A hand lever outside an outdoor switchgear box winds a spring through an arm inside, and this part carries its torque through the wall, rainproof to IP54. Measured outward from the box's middle plane, the camshaft ends at 76.5 mm with an 8 mm bore, 12 mm deep, that steadies the part but turns separately; the arm lies at 80 to 86 mm, a bronze bush of 14 mm bore at 96 to 119 mm, and the lever with its hub at 124 to 135 mm, arm and lever having 10.1 mm square holes turned 21.5 degrees to each other. The lever swings 35 degrees, 250 N at its outer edge, 156 mm from the axis, make 39 N m, the part goes in from outside with the arm already in place, and 600 are needed a year.

Torque decides the material. The 10 mm squares are the weakest sections: 39,000 / (0.208 x 10³) = 188 MPa in shear. Annealed 304 yields in shear at about 120 MPa, so the shaft is 420 stainless, bought tempered to 800 MPa and turned from both ends.

Everything inside the wall is 13.94 mm or less, so it passes through the bush. An 18 mm collar stops it outside, and a clip in a 12 mm groove holds it inside.

The squares are milled for arm and lever, 21.5 degrees apart. The arm sits between a shoulder and a clip. The outer square ends 0.2 mm short of the lever's face, so the nut on the M10 end clamps the lever and not the shaft.

Inside the bush, a 10.8 mm groove squeezes a 2 mm O-ring to 1.6 mm and keeps out the rain. The 7.8 mm tip runs with 0.2 mm of play in the camshaft.

The model, in FreeCAD:

```python
"""Closing shaft."""

import FreeCAD as App
import Part
from FreeCAD import Vector

RUN = 0.06  # play of a running fit, off the shaft
BOX_W = 220
WALL = BOX_W / 2
BOSS_H = 5
WALL_BUSH_IN = 96
WALL_FLANGE_T = 3
BUSH_GASKET = (1.2, 1)
WALL_BUSH_OUT = WALL + BOSS_H + BUSH_GASKET[1] + WALL_FLANGE_T
WALL_SHAFT_D, WALL_COLLAR, SQUARE, LEVER_NUT_D, SEAL_Y = 14, (18, WALL_BUSH_OUT + 2), 10, 10, 112
WALL_GROOVE = (12, 1.4)
CLOSE_Y = -132
CLOSE_ANGLE = 21.5
LEVER_T = 3
LEVER_HUB_L = 8
PLATE_T = 6
PILOT_HOLE = (8, 12)
ARM_Y = -80


def profile(*corners):
    """The half section (r, z) of a round piece."""
    points = [Vector(r, 0, z) for r, z in corners]
    return Part.Face(Part.makePolygon(points + points[:1]))


def steps(start, *lengths, edge=0.5):
    """The half section of a shaft from z = start, each length as (diameter, z of its end), with both ends chamfered."""
    corners, z = [], start
    for d, end in lengths:
        corners += [(d / 2, z), (d / 2, end)]
        z = end
    first, last = corners[0][0], corners[-1][0]
    corners = [(first - edge, start), (first, start + edge), *corners[1:-1], (last, z - edge), (last - edge, z)]
    return profile((0, start), *corners, (0, z))


def flats(shape, across, start, end, angle=0):
    """A square milled on a shaft."""
    box = Part.makeBox(20, 60, end - start, Vector(across / 2, -30, start))
    return shape.cut([box.rotated(Vector(0, 0, 0), Vector(0, 0, 1), angle + 90 * k) for k in range(4)])


def wall_journal(shoulder):
    """A shaft's lengths through a wall bush, z counted outward from the box's middle: circlip groove, O-ring groove, collar."""
    d = WALL_SHAFT_D - RUN
    return [(d, WALL_BUSH_IN - 0.1 - WALL_GROOVE[1]), (WALL_GROOVE[0], WALL_BUSH_IN - 0.1), (d, SEAL_Y - 1.4), (10.8, SEAL_Y + 1.4), (d, WALL_BUSH_OUT + 0.1), WALL_COLLAR, (16, shoulder)]


start = -ARM_Y - 13
shoulder = -CLOSE_Y
lever_angle = CLOSE_ANGLE

pilot = [(PILOT_HOLE[0] - 0.2, -ARM_Y - 0.85), (6, -ARM_Y)]  # with a groove for the arm's clip
section = steps(start, *pilot, *wall_journal(shoulder - LEVER_HUB_L), (WALL_SHAFT_D - RUN, shoulder + LEVER_T - 0.2), (LEVER_NUT_D, shoulder + LEVER_T + 12))
shaft = section.revolve(Vector(0, 0, 0), Vector(0, 0, 1), 360)
shaft = flats(shaft, SQUARE, -ARM_Y, PLATE_T - ARM_Y)
shaft = flats(shaft, SQUARE, shoulder - LEVER_HUB_L, shoulder + LEVER_T - 0.2, angle=lever_angle)

result = shaft.removeSplitter()
Part.show(result)
```
